Two upright cheeks, 6 mm thick and 82.8 mm apart between their middles, hold a row of eight wire rollers on a common axle at the top of a coil winder; a part across their undersides must keep them parallel and at one angle. Seen from the axle, the undersides lie 14 mm below and run from 27 mm in front to 13 mm behind, each with an M4 thread 6 mm behind. At that level wire may rise 6.6 mm behind the axle and fall at least 9 mm in front of it, at any of eight places up to 33.6 mm from the middle, and it should go over a roller without being threaded through a hole. The slanting wire can push the outer cheek outward with 15 N; one per machine, 500 machines a year.

A plain plate across the cheeks would block the wire. So the tie is a flat U: a rail 4 mm wide passes between the rising and the falling wire, and an ear at each end reaches back to the screw.

The rail lies from the axle's plane to 4 mm in front of it. That leaves 6.6 mm to the wire behind and at least 5 mm to the one in front. Both sides are open, so a loop of wire can simply be laid over a roller.

The ears are 9 × 16 mm. Their length along the cheeks keeps these at one angle, and a 4.5 mm hole takes each M4 screw.

The rail runs 8 mm off the line of the screws, so 15 N also bends it: 15 × 8 / 5.33 + 15 / 8 = 24.4 MPa. It is laser-cut from 2 mm spring steel, which springs back if a hand knocks so slim a rail, then tumbled and blackened.

CAD program (CadQuery, mm):

```python
"""Head tie. The origin lies midway between the cheeks, 16 mm below the axle, on the tie's underside; +y points to the rear."""

import cadquery as cq

CLEAR = {3: 3.4, 4: 4.5, 5: 5.5, 6: 6.6, 8: 9}
CAB_W = 310
MAST_T = 10
AXLE_COLLAR = 18.5
ROLLERS = 8
ROLLER_PITCH = 9.6
HEAD_CHEEK_T = 6
HEAD_GAP = ROLLERS * ROLLER_PITCH
HEAD_X = CAB_W + MAST_T + AXLE_COLLAR
HEAD_SIDES = [HEAD_X + HEAD_CHEEK_T / 2 + k * (HEAD_GAP + HEAD_CHEEK_T) for k in (0, 1)]
TIE_Y, TIE_T, TIE_EAR = 6, 2, 9
TIE_FRONT, TIE_RAIL, TIE_REAR = -4, 4, 12  # its rail passes between the rising and the falling wire

span = HEAD_SIDES[1] - HEAD_SIDES[0]
notch = (
    cq.Workplane("XY", origin=(0, TIE_FRONT + TIE_RAIL, 0))
    .box(span - TIE_EAR, TIE_REAR - TIE_FRONT, TIE_T, centered=(True, False, False))
)
tie = (
    cq.Workplane("XY", origin=(0, TIE_FRONT, 0))
    .box(span + TIE_EAR, TIE_REAR - TIE_FRONT, TIE_T, centered=(True, False, False))
    .cut(notch)
    .edges("|Z")
    .fillet(2)
    .faces(">Z")
    .workplane(origin=(0, 0, 0))
    .pushPoints([(-span / 2, TIE_Y), (span / 2, TIE_Y)])
    .hole(CLEAR[4])
)

result = tie
```
